- Closes the drying-agent pocket in the front wall of a sealed crawler hull. It is also the first thing the folded camera head meets if it is forced below its lowest position.
- Sits in a recess 50.6 wide, 48.6 high and 3 deep, corners 4.3. Datum: centre of the recess floor.
- An O-ring of 33 mm mean diameter lies in that floor. Four M3 threads at ±20.5 across, ±17 up.
- The head comes down in front. Its lower rear edge, a 45° chamfer, stops with its upper corner 18.2 mm out from the floor and 4.3 mm above centre. Leave 1 to 2 mm there.
- Worst push from the head: about 130 N.
- Wet, gritty; 0.5 bar either way. 300 a year.

The plate has to seal and take a knock, so I mill plate and wedge in one piece from 6061. A wedge screwed on would put more holes through a sealed wall.

The plate is 50 × 48 × 3 mm and finishes flush with the hull. Four countersunk M3 screws pull it onto the O-ring. They stand outside the ring, so their heads need no seals.

The wedge is 20 mm wide and rises to 28.8 mm from the recess floor. Its face slopes at 40° to the plate and passes just under the head's chamfer. A forced head lands on the slope instead of on the hull's top. At 130 N, 15 mm out from the plate, the 20 × 31 mm root sees under 1 MPa. The slope's side edges are chamfered 0.8 mm. A 2.5 mm hole crosses the wedge.

The part in CadQuery (millimetres):

```python
"""Nose plate. Closes the desiccant pocket; the folded camera head comes down over its wedge."""

import math
import cadquery as cq

CLEARANCE = {2: 2.4, 2.5: 2.9, 3: 3.4, 4: 4.5, 5: 5.5, 6: 6.6, 8: 9}
PLATE_T = 3
NOSE_PLATE, NOSE_PLATE_Z, WEDGE_SLOPE, WEDGE_HOLE = (50, 48, 4), 19, 40, (-2, 11)
NOSE_SCREWS = [(s * 20.5, NOSE_PLATE_Z + k * 17) for s in (-1, 1) for k in (-1, 1)]


def countersunk(part, d, points, cross=False):
    """Clearance hole with the seat of an ISO 10642 head, or of a cross-recessed one to ISO 7046."""
    head = (1.05 if cross else 1.12) * d
    return part.pushPoints(points).cskHole(CLEARANCE[d], 2 * head, 90)


width, height, corner = NOSE_PLATE
plate = (
    cq.Workplane("XY")
    .rect(width, height)
    .extrude(PLATE_T)
    .edges("|Z")
    .fillet(corner)
    .faces(">Z")
    .edges()
    .chamfer(0.5)
)

tip = PLATE_T + 1.5 + 29 * math.tan(math.radians(WEDGE_SLOPE))
ridge_z = (PLATE_T + 1.5 + tip) / 2
wedge = (
    cq.Workplane("YZ")
    .workplane(offset=-10)
    .polyline([(-12, PLATE_T), (19, PLATE_T), (19, PLATE_T + 1.5), (-10, tip), (-12, tip)])
    .close()
    .extrude(20)
    .edges(cq.selectors.BoxSelector((-11, 4, ridge_z - 0.5), (11, 5, ridge_z + 0.5)))
    .chamfer(0.8)
    .copyWorkplane(cq.Workplane("YZ", origin=(10, 0, 0)))
    .pushPoints([WEDGE_HOLE])
    .hole(2.5)
)

part = plate.union(wedge).copyWorkplane(cq.Workplane("XY", origin=(0, 0, PLATE_T)))
result = countersunk(part, 3, [(x, z - NOSE_PLATE_Z) for x, z in NOSE_SCREWS], cross=True)
```
